- Job: let the water out of a pool robot's hull when it is lifted, and shut the same openings while its pump runs.
- Openings: a row of four windows through the tail's underside, each 12 wide and 17 long in plan, at a pitch of 15. The underside rises to the rear at 41.5°.
- Datum: the middle of the row on the outer face; x across, mm.
- Fixing: two vertical 3.5 x 13 screws from below at x ±39.5. They need 7 or more of thread in the hull.
- Pressure: up to 0.1 bar lower inside than outside when pumping; only the water's own head to open.
- Environment: chlorinated water, grit.

There are two such rows in each robot, so 60,000 are needed a year.

Water has to push the part open by its own head, so it is a thin sheet of EPDM, 1.5 thick, which bears chlorine. It lies outside the hull, where suction pulls it shut against the bars between the windows. One window then loads it with only 12 × 23 × 0.01 = 2.8 N.

The sheet is 68 x 33 along the slope, about 5 more than the row of windows on every side. It is held only at its two ends, by ears 9 wide. The upper and lower edges stay free to bend away, about 12 each.

The screws are vertical but the face slopes, so each ear carries a wedge-shaped foot with a level underside, 5 below the hull at its middle. The screw's head bears squarely there, and 8 of thread remain. These feet are why it is pressed in a mould and not cut from sheet.

CAD program (build123d, mm):

```python
"""Drain flap, as it sits on the robot: y runs to the rear, z up from the pool's floor. The brief's datum lies at x 0, y 198, z 31.5."""

from math import atan2, copysign, cos, degrees, radians, sin, tan
from build123d import *

DRAFT = 0.6  # degrees, the helpers' default; this part is drawn without draft
CLEAR = 3.9
AXLE_Y, AXLE_Z = 156, 87
FLOOR_Z = 20
FLOOR_REAR = 185
SLOPE_END = 20  # degrees under the rear axle, where the tail's slope meets the cheek
DRAIN_Y = 198
DRAIN_W = 68
DRAIN_L = 26
DRAIN_EARS = 79
RIM_R = 79


def level(z):
    return Plane.XY.offset(z)


def lean(height, angle=DRAFT):
    return height * tan(radians(angle))


def polar(r, angle, about=(0, 0)):
    return about[0] + r * cos(radians(angle)), about[1] + r * sin(radians(angle))


def paired(*spots):
    """Each spot and its twin on the other side."""
    return [(way * x, *rest) for x, *rest in spots for way in (1, -1)]


def oblong(xs, ys, r=0, grow=0):
    """A rectangle with round corners; a single x is its half width."""
    xs = xs if isinstance(xs, tuple) else (-xs, xs)
    with BuildSketch() as sketch:
        with Locations((sum(xs) / 2, sum(ys) / 2)):
            w, h = abs(xs[1] - xs[0]) + 2 * grow, abs(ys[1] - ys[0]) + 2 * grow
            RectangleRounded(w, h, r + grow) if r else Rectangle(w, h)
    return sketch.face()


def centred(w, h, at=(0, 0), r=0):
    return oblong((at[0] - w / 2, at[0] + w / 2), (at[1] - h / 2, at[1] + h / 2), r)


def prism(sketch, plane, height, draft=DRAFT):
    """The sketch drawn out from the plane, its sides leaning in by the draft."""
    way = plane.z_dir * copysign(1, height)
    solid = Solid.extrude(plane * sketch, way * abs(height))
    sides = [face for face in solid.faces() if abs(face.normal_at().dot(way)) < 0.5]
    return solid.draft(sides, Plane(plane.origin, z_dir=way), draft) if draft else solid


def peg(plane, at, d, height, draft=DRAFT):
    foot = Plane(plane.from_local_coords((*at[:2], 0)), plane.x_dir, plane.z_dir * copysign(1, height))
    if not draft:
        return Solid.make_cylinder(d / 2, abs(height), foot)
    return Solid.make_cone(d / 2, d / 2 - lean(abs(height), draft), abs(height), foot)


def pad(sketch, plane, height, draft=DRAFT):
    add(prism(sketch, plane, height, draft))


def pocket(sketch, plane, height, draft=DRAFT):
    add(prism(sketch, plane, height, draft), mode=Mode.SUBTRACT)


def bosses(plane, spots, d, height, draft=DRAFT):
    add([peg(plane, at, d, height, draft) for at in spots])


def bores(plane, spots, d, height, draft=0):
    add([peg(plane, at, d, height, draft) for at in spots], mode=Mode.SUBTRACT)


def slope_top():
    return polar(RIM_R, -SLOPE_END, (AXLE_Y, AXLE_Z))


def slope_angle():
    y, z = slope_top()
    return degrees(atan2(z - FLOOR_Z, y - FLOOR_REAR))


def slope_z(y):
    return FLOOR_Z + lean(y - FLOOR_REAR, slope_angle())


def slope_plane(x=0):
    """The underside of the tail at a drain; its z points out of the chassis."""
    return Plane((x, DRAIN_Y, slope_z(DRAIN_Y)), (1, 0, 0), (0, sin(radians(slope_angle())), -cos(radians(slope_angle()))))


def drain_seat():
    return slope_z(DRAIN_Y) - 5


ears = paired((DRAIN_EARS / 2, DRAIN_Y))
with BuildPart() as flap:
    pad(centred(DRAIN_W, DRAIN_L / cos(radians(slope_angle())) - 2, r=9), slope_plane(), 1.5, 0)
    pad(centred(DRAIN_EARS, 9), slope_plane(), 1.5, 0)
    bosses(level(drain_seat()), ears, 8.5, 12, 0)
    pocket(centred(120, 60), slope_plane(), -20, 0)
    bores(level(drain_seat()), ears, CLEAR, 14)

result = flap.part
```
